- Right wall of a pan-tilt camera head; carries one end of the tilt shaft. Datum: tilt axis at the wall's inner face; x forward, z up, depth outward.
- Shaft: 30 mm, in a 42 × 7 bearing, with a 40 × 5 seal outside it.
- Head floor: M5 threads at (±20, -88), 4 mm dowels at (±36, -117). Head cap: M5 at (±12, 42.5), dowel at (0, 42.5); its roof, 2 thick with its top at z = 50, laps over the wall's inner half. Dowels stand 4 proud.
- Worm drive inside: M5 threads at (-20, -58) and (16, -58); it slides 0.4 to set the mesh. Its cap screws have sealing washers, 10 across and 1 thick, against the rain.
- Covers, 2 thick, close front and back on tape squeezed to 1.3. Their outside runs through (±52, -122), (±66, -108), (±66, -6), (±55.6, 26), (±31.6, 50).
- A camera hub, 62 across, turns from depth 17; the camera housing from 20.
- Load: 890 N at the worm when the cameras are shoved. Rain. 60 a year.

The bearing's seat and the dowel holes set the shaft's line, so they are cut in one set-up, from the inside. The outside follows, with the part held by its rebate. Milled 6061 suits that, in white powder.

The wall is 10 mm thick. Its outer half has the head's full outline. Along the covers, the inner half is drawn in by 3.3 mm, which is the cover's 2 mm plus the squeezed tape, so each cover ends flush behind a rim.

Bearing and seal need more depth than 10 mm. A round collar, 60 mm across, adds 6 mm outside and still stays 1 mm off the turning hub. Between the two seats a 38.6 mm bore leaves a shoulder for the bearing's outer ring.

One lower dowel enters a hole and the other a slot, so errors in their pitch don't matter. The worm drive's screws come from outside, in 11 mm counterbores. Their 5.8 mm holes give the 0.4 mm of setting. The other screws are sunk flush.

The part in CadQuery (millimetres):

```python
"""Right cheek, the head's right wall. The origin lies on the tilt axis in the head's middle: the wall's inner face is at y = -86, and depth runs toward -y."""

from math import radians, tan
import cadquery as cq

CLEAR = {2.5: 2.9, 3: 3.4, 4: 4.5, 5: 5.5, 6: 6.6, 8: 9}  # ISO 273 clearance holes
SKIN = 2
LEAD_IN = 0.5
BEARING_FIT = 0.01
SMALL_DOWEL, SLIDING = (4, 10), 0.02  # ISO 2338, and what their reamed holes have over their size
DOWEL_FLOAT = 2  # the second dowel of a pair enters a slot that is so much longer than wide
HEAD_W, HEAD_D, HEAD_BOTTOM, HEAD_TOP, HEAD_CHAMFER, HEAD_CREASE, HEAD_LEAN = 96, 66, -122, 50, 14, (-6, 26), 18
CHEEK_IN, CHEEK_ROUND, COLLAR_OUT, CHEEK_COLLAR_D, REBATE = 86, 4, 102, 60, 5
TAPE_GAP = 1.3
ROOF_T = 2
CHEEK_SCREW_X = 20
CHEEK_SCREW_Z = -88
CAP_SCREW_X = 12
HEAD_FLOOR_T = 10
HEAD_CAP_T = 15
CHEEK_DOWEL_X = 36
CHEEK_DOWEL_DEPTH = 5.5
RING_D = 42
RING_W = 7
SEAL_D = 40
SEAL_W = 5
CENTRES = 39
WORM_BOLT_X = (-20, 16)
WORM_BOLT_Y = 19
MESH_HOLE, MESH_SINK = 5.8, (11, 6)  # the block slides 0.4 each way to set the backlash


def inset(points, by):
    """An outline whose edges are moved inward by one size each."""
    corners = []
    for k, point in enumerate(points):
        p = cq.Vector(*point)
        a = (p - cq.Vector(*points[k - 1])).normalized()
        b = (cq.Vector(*points[(k + 1) % len(points)]) - p).normalized()
        corner = p + (b * by[k - 1] - a * by[k]) * (1 / a.cross(b).z)
        corners.append((corner.x, corner.y))
    return corners


SIDES = (1, -1)
DOWEL_Z = HEAD_BOTTOM + HEAD_FLOOR_T / 2
CAP_Z = HEAD_TOP - HEAD_CAP_T / 2
CHEEK_SCREWS = [(e * x, z) for x, z in ((CHEEK_SCREW_X, CHEEK_SCREW_Z), (CAP_SCREW_X, CAP_Z)) for e in SIDES]
HEAD_SHOULDER = HEAD_D - (HEAD_CREASE[1] - HEAD_CREASE[0]) * tan(radians(HEAD_LEAN))
HEAD_FRONT = [(HEAD_D - HEAD_CHAMFER, HEAD_BOTTOM), (HEAD_D, HEAD_BOTTOM + HEAD_CHAMFER), (HEAD_D, HEAD_CREASE[0]), (HEAD_SHOULDER, HEAD_CREASE[1]), (HEAD_SHOULDER - HEAD_TOP + HEAD_CREASE[1], HEAD_TOP)]
HEAD_OUTLINE = HEAD_FRONT + [(-x, z) for x, z in reversed(HEAD_FRONT)]
WORM_BOLTS = [(x, -CENTRES - WORM_BOLT_Y) for x in WORM_BOLT_X]


def head_core(by):
    """The head's outline, drawn in by so much under the two covers; it ends under the cap's roof."""
    return inset(HEAD_OUTLINE, [by] * 4 + [ROOF_T] + [by] * 4 + [0])


def layer(y):
    return cq.Workplane("XZ", origin=(0, -y, 0))


core = layer(CHEEK_IN).polyline(head_core(SKIN + TAPE_GAP)).close().extrude(REBATE).edges("|Y").fillet(1.5)
plate = (
    layer(CHEEK_IN + REBATE)
    .polyline(HEAD_OUTLINE)
    .close()
    .extrude(HEAD_W - CHEEK_IN - REBATE)
    .edges("|Y")
    .fillet(5)
    .faces("<Y")
    .edges()
    .fillet(CHEEK_ROUND)
    .union(core)
)

# collar, with the seats of the seal and the ring
plate = (
    plate.copyWorkplane(layer(HEAD_W))
    .circle(CHEEK_COLLAR_D / 2)
    .extrude(COLLAR_OUT - HEAD_W)
    .copyWorkplane(layer(COLLAR_OUT))
    .pushPoints([(0, 0)])
    .cskHole(SEAL_D, SEAL_D + 2 * LEAD_IN, 90, depth=SEAL_W)
    .copyWorkplane(layer(COLLAR_OUT))
    .pushPoints([(0, 0)])
    .hole(38.6, 20)
    .copyWorkplane(cq.Workplane("ZX", origin=(0, -CHEEK_IN, 0)))
    .pushPoints([(0, 0)])
    .cskHole(RING_D - BEARING_FIT, RING_D + 2 * LEAD_IN, 90, depth=RING_W)
)

# dowels: a round hole and a slot that points at it locate and clock the cheek
plate = (
    plate.copyWorkplane(layer(CHEEK_IN))
    .pushPoints([(CHEEK_DOWEL_X, DOWEL_Z), (0, CAP_Z)])
    .circle((SMALL_DOWEL[0] + SLIDING) / 2)
    .cutBlind(CHEEK_DOWEL_DEPTH)
    .copyWorkplane(layer(CHEEK_IN))
    .pushPoints([(-CHEEK_DOWEL_X, DOWEL_Z)])
    .slot2D(SMALL_DOWEL[0] + SLIDING + DOWEL_FLOAT, SMALL_DOWEL[0] + SLIDING)
    .cutBlind(CHEEK_DOWEL_DEPTH)
)

# screws of the cheek and of the worm block
plate = (
    plate.copyWorkplane(layer(HEAD_W))
    .pushPoints(CHEEK_SCREWS)
    .cskHole(CLEAR[5], 2.24 * 5, 90, depth=30)
    .copyWorkplane(layer(HEAD_W))
    .pushPoints(WORM_BOLTS)
    .cboreHole(MESH_HOLE, *MESH_SINK, depth=HEAD_FLOOR_T)
)

result = plate
```
